- Closes the nose of a robot's wrist. It carries the last axis's motor behind and its flat reducer in front.
- Datum: the nose's end face; heights count toward the tool.
- Nose: bore Ø64, six M3 threads on Ø79, outside Ø88. The joint must keep oil mist out.
- Motor, inside the nose: 40 mm square flange at −7 mm, pilot Ø30 × 3, four M3 screws on Ø46, shaft Ø8.
- Reducer: Ø62 body with its rear face at +3 mm, six M3 threads on Ø55 in that face.
- Peak loads: 23 N m twist, 56 N m bending.
- It hangs at the end of the arm, so weight counts.
- 200 a year.

Motor and reducer share one axis, so one turned piece centres both: a Ø30 recess behind, a Ø62 recess 4 mm deep in front, and 10 mm between the two mounting faces. 6061-T6 keeps it light.

A Ø64 spigot, 7 mm long, centres it in the nose. The Ø88 flange takes six M3 screws. Bending pulls the worst of them with 4 × 56/(6 × 0.079) = 473 N, well under an M3's preload. An O-ring groove in the flange's rear face, inside the screw circle, seals the joint.

The reducer's threads face backward, so its screws come from the motor's side. Their heads are sunk 3.5 mm and lie just outside the 40 mm motor flange. The motor's four threads go right through the 10 mm web.

A zero slot on the rim shows the axis's home position.

The part in CadQuery (millimetres):

```python
"""J6 adapter. z counts toward the tool from the wrist's centre; the nose's end face is at z = 59."""

import cadquery as cq

LEAD_IN = 0.5
SPIGOT_PLAY = 0.03
CLEARANCE = {2: 2.4, 3: 3.4, 4: 4.5, 5: 5.5, 6: 6.6, 8: 9, 10: 11, 16: 18}
COUNTERBORE = {3: 6.5, 4: 8, 5: 10, 6: 11, 8: 15, 10: 18, 16: 33}
MARK_SIZE = (3, 2)  # a slot each side of every joint: a 3 mm blade drops into both when the axis stands at zero


def top(z):
    return cq.Workplane(cq.Plane((0, 0, z), (1, 0, 0), (0, 0, 1)))


def under(z):
    return cq.Workplane(cq.Plane((0, 0, z), (1, 0, 0), (0, 0, -1)))


def spigot(d):
    return d - SPIGOT_PLAY


FRAME_40 = dict(pilot=30, pilot_height=3, circle=46, screw=3, shaft=8)
O_RING_GROOVE = (2.8, 1.5)
J6_REDUCER = dict(body=62, case_circle=55, case_screw=3)  # size 17, flat
WAVE_CASE_SCREWS = 6
NOSE_R = 44
NOSE_SPAN = (48.5, 59)
NOSE_CIRCLE = 79
NOSE_BORE = 64
J6_MOTOR_FACE = 52
J6_SEAT = 62
NOSE_END = 66
NOSE_O_RING = 67

spigot_r = spigot(NOSE_BORE) / 2
pilot_r = FRAME_40["pilot"] / 2
pilot_end = J6_MOTOR_FACE + FRAME_40["pilot_height"] + 0.5
shaft_r = (FRAME_40["shaft"] + 10) / 2
body_r = J6_REDUCER["body"] / 2

# every edge that stands proud is chamfered
profile = [
    # outside
    (spigot_r - LEAD_IN, J6_MOTOR_FACE),
    (spigot_r, J6_MOTOR_FACE + LEAD_IN),
    (spigot_r, NOSE_SPAN[1]),
    (NOSE_R - LEAD_IN, NOSE_SPAN[1]),
    (NOSE_R, NOSE_SPAN[1] + LEAD_IN),
    (NOSE_R, NOSE_END - LEAD_IN),
    (NOSE_R - LEAD_IN, NOSE_END),
    # bore
    (body_r + LEAD_IN, NOSE_END),
    (body_r, NOSE_END - LEAD_IN),
    (body_r, J6_SEAT),
    (shaft_r + LEAD_IN, J6_SEAT),
    (shaft_r, J6_SEAT - LEAD_IN),
    (shaft_r, pilot_end + LEAD_IN),
    (shaft_r + LEAD_IN, pilot_end),
    (pilot_r, pilot_end),
    (pilot_r, J6_MOTOR_FACE + LEAD_IN),
    (pilot_r + LEAD_IN, J6_MOTOR_FACE),
]

NOSE_GROOVE = (
    top(NOSE_SPAN[1])
    .circle(NOSE_O_RING / 2 + O_RING_GROOVE[0])
    .circle(NOSE_O_RING / 2)
    .extrude(O_RING_GROOVE[1])
)

# a zero mark, along a ray of its face
width, depth = MARK_SIZE
mark_start, mark_end = body_r + 3, NOSE_R + 2
NOSE_MARK = (
    top(NOSE_END - depth)
    .center(0, -(mark_start + mark_end) / 2)
    .slot2D(mark_end - mark_start + width, width, 90)
    .extrude(2 * depth)
)

adapter = (
    cq.Workplane("XZ")
    .polyline(profile)
    .close()
    .revolve(360, (0, 0), (0, 1))
    .cut(NOSE_GROOVE)
    .cut(NOSE_MARK)
)

# nose screws
adapter = (
    adapter.copyWorkplane(top(NOSE_END))
    .polarArray(NOSE_CIRCLE / 2, 0, 360, 6)
    .cboreHole(CLEARANCE[3], COUNTERBORE[3], 1)
)

# reducer case screws
adapter = (
    adapter.copyWorkplane(under(J6_MOTOR_FACE))
    .polarArray(J6_REDUCER["case_circle"] / 2, 0, 360, WAVE_CASE_SCREWS)
    .cboreHole(CLEARANCE[J6_REDUCER["case_screw"]], COUNTERBORE[J6_REDUCER["case_screw"]], 3.5)
)

# motor taps
adapter = (
    adapter.copyWorkplane(under(J6_MOTOR_FACE))
    .polarArray(FRAME_40["circle"] / 2, 45, 360, 4)
    .hole(FRAME_40["screw"])
)

result = adapter
```
